Two of these close the ends of a teleprinter's power trough and guide the box that drops over it from above. With heights from the trough's floor, the trough is 388 mm long, 114.6 mm deep and 66 mm high, and a bell on top of it reaches 98 mm, which the box must not strike on its way down. The box is 118.6 mm deep inside, 395 mm long between its inner flanges and 222 mm high inside. A latch on the box pulls up with as much as 300 N on a catch held by two 3 mm rivets, 8 mm above the floor and 14 mm apart. The room is dry, and 2,400 are wanted yearly.

Closing the trough takes a plate 66 mm high, but guiding the box takes something much taller, so the end grows two uprights.

The piece is a channel of DC01, 1.21 mm, 117 mm wide and 200 mm high, with two 14 mm flanges. The flanges fit outside the trough's walls and are spot welded there. In the box they leave 0.8 mm at front and back. Above 66 mm the middle is cut away, which keeps the space over the trough open for hands and wires.

The uprights are L-shaped in section, so they stay stiff. Their webs taper from 18.5 mm to 8.5 mm at the top, and the top corners are rounded to 2 mm. They catch the box 100 mm before its edge comes down to the bell.

At the catch, 300 N on two 3.1 mm rivet holes gives 150 / (3 x 1.21) = 41 MPa of bearing. The end is laser cut, brushed along its edges, bent and painted.

CAD program (CadQuery, mm):

```python
"""Panel end."""

import cadquery as cq

T = 1.21  # panels and brackets, 18 gauge
RIVET_HOLE = 3.1
LIP_R = 2  # the uprights' top corners are rounded for the hand
BOX_D = 121
BOX_FLANGE = 13
HASP_Z = 33
CATCH_RIVETS = [(25, y) for y in (-7, 7)]
END_D = BOX_D - 4
END_H = 200
CHASSIS_H = 66


def channel(width, leg, height, t=T):
    """A U, its back on the YZ plane and its legs towards -x."""
    outside = (
        cq.Workplane("XY", origin=(-leg, 0, 0))
        .box(leg, width, height, centered=(False, True, False))
        .edges("|Z and >X")
        .fillet(2 * t)
    )
    inside = (
        cq.Workplane("XY", origin=(-leg, 0, 0))
        .box(leg - t, width - 2 * t, height, centered=(False, True, False))
        .edges("|Z and >X")
        .fillet(t)
    )
    return outside.cut(inside)


def corners_of(sheet):
    """The edges that run through a sheet's thickness."""
    return sheet.edges().filter(lambda edge: abs(edge.Length() - T) < 0.01)


end = channel(END_D, BOX_FLANGE + 1, END_H)

# leaves two tapered uprights, which guide the box
window = (
    cq.Workplane("YZ")
    .polyline([(-40, CHASSIS_H), (40, CHASSIS_H), (50, END_H), (-50, END_H)])
    .close()
    .extrude(T, both=True)
)
rivet_holes = (
    cq.Workplane("YZ")
    .pushPoints([(y, HASP_Z - x) for x, y in CATCH_RIVETS])
    .circle(RIVET_HOLE / 2)
    .extrude(T, both=True)
)
end = end.cut(window).cut(rivet_holes)
end = corners_of(end.faces(">Z")).fillet(LIP_R)

result = end
```
